The upper half of a home battery module's sleeve, 536 mm wide, 355 mm deep and open at both ends, with a steel frame welded in 12 mm inside each, meets the steel lower half 120 mm below its top and carries up to 2.1 kN from the modules above on its two long walls. From the centre of the top, x to the right seen from the front, the next module's dimples sit at x ±231, y ±105 mm, 45 mm across narrowing to 25 and 5 deep, take no weight and arrive within 0.5 mm; a connector at x 206 needs a 29 x 51 mm opening and M4 screws on 42 x 60 mm; the back takes an M32 relief valve at x -120, 45 mm down, and M4 locking screws at x ±235, 15 mm down; the front takes 3.9 mm screws at x 0 and ±243, 70 mm down. We need 30,000 a year, oven coated, for IP65 in sheltered yards.

Pressed DC01 steel suits 30,000 a year and a part that is welded to a steel half and then goes through the oven. Top and long walls are one 0.91 mm channel, so the weight runs straight down the walls. Level with the relief valve's hole 946 mm2 remain: 2100 / 946 = 2.2 MPa. The steel bears that easily, but so thin a wall buckles long before it yields. With the lower half it stands 240 mm high, and held at top and foot only it would buckle at 0.9 x 210,000 x (0.91 / 240)² = 2.7 MPa. The end frames hold its upright edges too, which raises this by (1 + (240 / 536)²)² = 1.44 times to 3.9 MPa, 1.8 times the load. So both frames must be welded in before a module is stacked on top.

The walls end at 119.9 mm, which leaves 0.1 mm for this half's share of the weld gap.

Four conical bosses, 4.5 mm high and 43 mm across at the foot, rise into the next module's dimples. They leave 0.5 mm above and 1 mm sideways. So they carry no weight, and they do not fight a module that is already placed to 0.5 mm.

The long bends have a 2.5 mm inside radius, over twice the thickness, which the soft sheet takes without cracking. Holes of 4.5 mm clear all the screws, and the valve's hole is 32.3 mm.

CAD program (build123d, mm):

```python
"""Hood. Lies on its top, as it is pressed."""

from math import atan2, tan
from build123d import *

ON = (Align.CENTER, Align.CENTER, Align.MIN)


def corners(length, width):
    return [(i * length / 2, j * width / 2) for j in (-1, 1) for i in (-1, 1)]


CLEAR = {3: 3.2, 4: 4.5, 5: 5.5, 6: 6.6}
WIDTH, DEPTH, HEIGHT = 536, 355, 240
SHEET, BEND_R = 0.91, 2.5
SEAM_GAP = 0.2
DIMPLES = corners(462, 210)
DIMPLE_D, DIMPLE_FLAT_D, DIMPLE_H, DIMPLE_R = 45, 25, 5, 3
BOSS_PLAY = 0.5  # the hood's bosses nest in the next tier's dimples and bear no weight
WELL_X = 206
BREATHER_X = -120
BREATHER_Z = 195
BREATHER_D = 32
BREATHER_HOLE = BREATHER_D + 0.3  # gland hole M32
TIER_XS = (-235, 235)
TIER_EDGE = 15
FRONT_BOSSES = [(x, z) for x in (-243, 243, 0) for z in (50, -50)]
FRONT_SCREWS = FRONT_BOSSES[:-1]  # x, and height from the middle of the module; the last place takes no screw
FLANGE_SCREWS = corners(42, 60)
CUTOUT = (29, 51, 8)


def channel(inset, bossed):
    """All that lies within the outer (inset 0) or inner face of a sleeve half, with its bosses or dimples."""
    slope = atan2(DIMPLE_H, (DIMPLE_D - DIMPLE_FLAT_D) / 2)
    way, high = (-1, DIMPLE_H - BOSS_PLAY) if bossed else (1, DIMPLE_H)
    top = DIMPLE_FLAT_D / 2 + way * inset * tan(slope / 2)
    with BuildPart() as body:
        with Locations((0, 0, inset)):
            Box(WIDTH + 20, DEPTH - 2 * inset, HEIGHT / 2 + 10 - inset, align=ON)
        fillet(body.edges().filter_by(Axis.X).group_by(Axis.Z)[0], BEND_R + SHEET - inset)
        with Locations(*[Plane((x, y, inset), z_dir=(0, 0, way)) for x, y in DIMPLES]):
            Cone(top + high / tan(slope), top, high, align=ON, mode=Mode.ADD if bossed else Mode.SUBTRACT)
        swell = inset if bossed else SHEET - inset
        for z, radius in ((inset, DIMPLE_R + swell), (inset + way * high, DIMPLE_R + SHEET - swell)):
            fillet([e for e in body.edges() if e.is_closed and abs(e.center().Z - z) < 0.01], radius)
    return body.part


def front_holes(hood):
    return [(x, HEIGHT / 2 - abs(z)) for x, z in FRONT_SCREWS if (z > 0) == hood]


def sleeve_half(bossed, back):
    """A channel with its back wall toward +y (back 1) or -y."""
    with BuildPart() as half:
        add(channel(0, bossed))
        add(channel(SHEET, bossed), mode=Mode.SUBTRACT)
        Box(WIDTH, 2 * DEPTH, HEIGHT - SEAM_GAP, mode=Mode.INTERSECT)
        for side, places in ((back, [(x, TIER_EDGE) for x in TIER_XS]), (-back, front_holes(bossed))):
            with BuildSketch(Plane.XZ), Locations(*places):
                Circle(CLEAR[4] / 2)
            extrude(amount=-side * DEPTH, mode=Mode.SUBTRACT)
    return half.part


with BuildPart() as hood:
    add(sleeve_half(bossed=True, back=-1))
    with BuildSketch(), Locations((WELL_X, 0)):  # seat of the socket
        RectangleRounded(*CUTOUT)
        with Locations(*FLANGE_SCREWS):
            Circle(CLEAR[4] / 2)
    extrude(amount=SHEET, mode=Mode.SUBTRACT)
    with BuildSketch(Plane.XZ), Locations((BREATHER_X, HEIGHT - BREATHER_Z)):
        Circle(BREATHER_HOLE / 2)
    extrude(amount=DEPTH, mode=Mode.SUBTRACT)

result = hood.part
```
